- A sleeve on the axis of a robot joint: wires pass inside it, and it carries the output's angle back to the encoder at the rear.
- Datum: the mating face between the output plate and the reducer. The plate has a 20 mm bore from 7 mm in front of the datum, where a shoulder stops the sleeve, to 3 mm behind it.
- From 19 to 131 mm behind the datum it runs inside a motor shaft with a 22 mm bore, which turns at 3000 rpm.
- An encoder ring, 20 mm bore and 5.5 mm long, must sit with its front face at 133 mm.
- A 20 mm bore bearing, 4 mm wide, steadies the end from 139.5 mm. It must be free to slide.
- Three 2.4 mm wires and a 0.25 mm liner go through, twisting half a turn each way. The wires are drawn in with their plugs on; the largest is 15.5 × 8.1 mm, with two cut corners.
- Load: bearing drag only.
- 1,200 a year, two in each arm.

The largest plug is 17.5 mm across its full corners, and its cut corners give it play. The liner adds 0.5 mm, so the bore is 18 mm, inside a shaft bored 22 mm. I make the barrel 21 mm, which leaves a 1.5 mm wall and 0.5 mm of air to the spinning shaft. Over a length of 151 mm that air is all the allowance for bend and run-out, so the tube's whole outside is ground. Stainless 304 tube stock needs no coating that would spoil the fits.

The front end is 19.94 mm and is bonded into the plate. Its end face stops on the plate's shoulder, which fixes the encoder's position. Glue is enough, because the tube carries only bearing drag.

At 133 mm the barrel steps down to 19.99 mm. The 0.5 mm shoulder locates the encoder ring, and the same ground diameter runs on through the bearing as a sliding fit, so heat can lengthen the tube without loading it. The ends of the bore are chamfered for the liner and the wires.

The part in OpenSCAD (millimetres):

```openscad
// Shoulder cable tube.

$fn = 96;

SLIDE = 0.01;
BOND = 0.06;  // on the diameter of a bonded seat
PILOT = 3;  // length of a centring spigot
COVER_PILOT = 1.5;
COVER_RIM = 3;
SPLINE_PILOT = 2;
SHAFT_SEAL_W = 4;
SEAL_LIP = 1;
CODE_RING_H = 5.5;
CODE_RING_GAP = 0.5;

plate_web = 8;
gear_l = 55;
stack = 20;
end_turns = 4;
bearing_w = 7;  // 6806
steady_bore = 20;  // 6704
steady_w = 4;
tube_d = 21;
tube_bore = 18;
standoff = 35;
chamfer = 0.3;

// z runs from the datum, the plate's mating face, to the encoder at the rear.
seal_z = gear_l + SPLINE_PILOT + 0.5;
front_z = seal_z + SHAFT_SEAL_W + SEAL_LIP;
stack_z = front_z + bearing_w + 1 + end_turns;
case_z = stack_z + stack + end_turns + 1 + COVER_PILOT;
post_z = case_z + COVER_RIM;
plate_z = post_z + standoff;
output_ring_z = plate_z - CODE_RING_GAP - CODE_RING_H;

// Diameter, from and to: the bonded seat in the adapter plate, the barrel, the seat of the output ring and the floating bearing.
front = [steady_bore - BOND, 1 - plate_web, PILOT + 0.5];
barrel = [tube_d, PILOT + 0.5, output_ring_z];
rear = [steady_bore - SLIDE, output_ring_z, plate_z + steady_w + 1];

// Half section for a revolve about z, from corners (r, z).
module cable_tube_section() {
    bore = tube_bore / 2;
    polygon([
        [bore, front[1] + chamfer],
        [bore + chamfer, front[1]],
        [front[0] / 2 - chamfer, front[1]],
        [front[0] / 2, front[1] + chamfer],
        [front[0] / 2, front[2]],
        [barrel[0] / 2, barrel[1]],
        [barrel[0] / 2, barrel[2]],
        [rear[0] / 2, rear[1]],
        [rear[0] / 2, rear[2] - chamfer],
        [rear[0] / 2 - chamfer, rear[2]],
        [bore + chamfer, rear[2]],
        [bore, rear[2] - chamfer]
    ]);
}

rotate_extrude() cable_tube_section();
```
